When a drone's arm is folded for transport, its 50 mm carbon tube is pushed by hand into a rigid C-shaped jaw on the frame, and this liner holds it there without scratching or rattling. The jaw is 16 mm wide, has a bore of 66 mm and is open over 110° of its circle, which leaves a mouth 54 mm wide. The arm weighs about 4 kg and shakes on farm tracks, among dust, sun and crop chemicals. Each craft has four such jaws, so 1,200 liners a year.

The jaw's 54 mm mouth lets the 50 mm tube through without touching, so the liner alone has to do the snapping. That calls for thick, soft rubber. EPDM stands sun and weather, and the shape presses easily in a two-plate mould.

The liner is a C with the same 110° opening as the jaw, and is glued in. From the 66 mm bore it is 8.3 mm thick and leaves 49.4 mm for the tube. The rubber is thus squeezed by 0.3 mm on the radius, and the tube cannot rattle.

At the lips the opening narrows to about 42 mm. Each lip has to yield some 4 mm as the tube goes in, and then closes behind it. The lips' corners are rounded to 2.5 mm so that the tube rides over them. A width of 12 mm keeps the rubber inside the 16 mm jaw.

CAD program (FreeCAD, mm):

```python
"""Clip liner."""

import FreeCAD as App
import Part
from FreeCAD import Vector
import math

ARM_Z = 386  # arm axes above the floor
HINGE_X, HINGE_Y = 300, 335  # hinge stations on the arm axes
SWEEP = 50  # open arms from the cross axis
HINGE_ROLL = 19  # lean of the pivots, which lays the folded arms one above the other
FOLD = 139
PIVOT_OFFSET = 30
ARM_LENGTH = 680  # hinge station to motor axis
BEAM_W = 28
BEAM_X = 161
FRAME_X = BEAM_X + BEAM_W / 2
CLIP_Y = 100
JAW_R = 33
JAW_WRAP = 125
LINER_T = 12
LINER_SQUEEZE = 0.3
TUBE_D = 50
X = Vector(1, 0, 0)
Y = Vector(0, 1, 0)
Z = Vector(0, 0, 1)


def polar(r, angle):
    return r * math.cos(math.radians(angle)), r * math.sin(math.radians(angle))


def frame_at(origin, z, x):
    return App.Placement(origin, App.Rotation(x, z.cross(x), z, "ZXY"))


def open_frame(sx, sy):
    """The open arm at its hinge station: x outward, z up."""
    along, across = polar(1, SWEEP)
    return frame_at(Vector(sx * HINGE_X, sy * HINGE_Y, ARM_Z), Z, Vector(sx * along, sy * across, 0))


def hinge_frame(sx, sy):
    """The same, rolled so that y points to the pivot: front arms fold upward, rear arms downward."""
    roll = App.Rotation(X, sx * HINGE_ROLL + 180 * (sx * sy > 0))
    return open_frame(sx, sy) * App.Placement(Vector(), roll)


def folding(sx, sy):
    pivot = hinge_frame(sx, sy) * App.Placement(Vector(0, PIVOT_OFFSET, 0), App.Rotation())
    return pivot * App.Placement(Vector(), App.Rotation(Z, FOLD)) * pivot.inverse()


def tip_frame(sx, sy):
    return folding(sx, sy) * open_frame(sx, sy) * App.Placement(Vector(ARM_LENGTH, 0, 0), App.Rotation())


def clip_frame(sx, sy):
    """On the side beam, square to the folded arm of that corner: x outward, y toward the tube."""
    tube = tip_frame(sx, sy).Rotation.multVec(X)
    up = Vector(0, -tube.z, tube.y).normalize()
    outward = Vector(sx, 0, 0)
    return frame_at(Vector(sx * FRAME_X, -sy * CLIP_Y, ARM_Z), outward.cross(up), outward)


_arm = clip_frame(1, -1).inverse() * folding(1, -1) * hinge_frame(1, -1)
_arm_x = _arm.Rotation.multVec(X)
_arm_y = _arm.Rotation.multVec(Y)
JAW_AT = _arm.Base - _arm_x * (_arm.Base.z / _arm_x.z)
JAW_OPENS = math.degrees(math.atan2(-_arm_y.y, -_arm_y.x))


def jaw_ring(inner, outer, wrap):
    def point(r, a):
        x, y = polar(r, JAW_OPENS + 180 + a)
        return Vector(JAW_AT.x + x, JAW_AT.y + y, 0)

    return Part.Face(Part.Wire([
        Part.Arc(point(outer, -wrap), point(outer, 0), point(outer, wrap)).toShape(),
        Part.LineSegment(point(outer, wrap), point(inner, wrap)).toShape(),
        Part.Arc(point(inner, wrap), point(inner, 0), point(inner, -wrap)).toShape(),
        Part.LineSegment(point(inner, -wrap), point(outer, -wrap)).toShape(),
    ]))


ring = jaw_ring(TUBE_D / 2 - LINER_SQUEEZE, JAW_R, JAW_WRAP)
liner = ring.translated(Vector(0, 0, -LINER_T / 2)).extrude(Vector(0, 0, LINER_T))
corners = [e for e in liner.Edges if abs(e.Vertexes[0].Z - e.Vertexes[-1].Z) > LINER_T / 2]
liner = liner.makeFillet(2.5, corners)

result = liner
Part.show(result)
```
